In a breaker's trip magnet this part slides 7 mm: a coil draws it back, and a spring throws it forward with a push pin. Datum: its own front end in the forward position.

- Push pin: 4.03 mm diameter, 30 mm long, to stand 21 mm proud and stay there for life.
- Forward stop: a plastic lip with an 11.4 mm eye, its rear face 4.5 mm behind the datum.
- Bearings: plastic bores, 13.2 mm at the lip widening to 13.5 mm at 18 mm back, and 13.25 mm from 35.5 to 46.1 mm back.
- Rear stop: a flat 13 mm pole with a shim, its face 45 mm back.
- Spring: 6 mm outside diameter, standing on that shim; 27 mm long when forward, 20 mm when drawn in; 7 to 12.5 N.
- No grease; dry air up to 40 °C round the unit.
- Quantity: 50,000 a year.

A rear stop at 45 mm and a 7 mm stroke make the core 38 mm long. Its 13 mm diameter matches the pole and leaves 0.2 mm of play in the tighter bearing. The front 4.5 mm is turned down to 11 mm, so it passes the eye and leaves a 1 mm shoulder to land on the lip.

The spring reaches to 18 mm behind the front end, so it gets a pocket 6.5 mm wide and 20 mm deep. When the core is drawn in, the spring lies wholly inside and the poles can close. A 90° countersink keeps the coils from catching on the mouth. From the front, a 4 mm hole 9 mm deep lets the pin bottom with 21 mm showing, held by 0.03 mm of interference. Between hole and pocket 9 mm of solid steel remains.

Free-cutting steel is turned with the pin's seat in the same chucking as the outside, so the pin runs true. Nickel plating gives a smooth surface to run dry on plastic.

The model, in FreeCAD:

```python
"""Moving core."""

import FreeCAD as App
import Part
from FreeCAD import Vector

PIN_D = 4
PIN_L = 30
PIN_TIP = -20.5
NOSE_D, NOSE_X, NOSE_L, NOSE_EDGE = 11, 0.5, 4.5, 0.6
CORE_D, CORE_L, EDGE = 13, 38, 0.4
PIN_HOLE = PIN_TIP + PIN_L - NOSE_X  # the pin is pressed in until it bottoms
SEAT_D, CORE_SEAT = 6.5, 20  # the spring's pocket


def turned(points):
    """A profile of (x, diameter), revolved about X."""
    corners = [Vector(x, d / 2, 0) for x, d in points]
    profile = Part.Face(Part.makePolygon(corners + corners[:1]))
    return profile.revolve(Vector(0, 0, 0), Vector(1, 0, 0), 360)


core = turned([
    # outside, from the nose to the back
    (0, PIN_D),
    (0, NOSE_D - 2 * NOSE_EDGE),
    (NOSE_EDGE, NOSE_D),
    (NOSE_L, NOSE_D),
    (NOSE_L, CORE_D),
    (CORE_L - EDGE, CORE_D),
    (CORE_L, CORE_D - 2 * EDGE),
    # spring seat, with its countersunk mouth
    (CORE_L, SEAT_D + 2 * EDGE),
    (CORE_L - EDGE, SEAT_D),
    (CORE_L - CORE_SEAT, SEAT_D),
    (CORE_L - CORE_SEAT, 0),
    # pin hole
    (PIN_HOLE, 0),
    (PIN_HOLE, PIN_D),
])

result = core
Part.show(result)
```
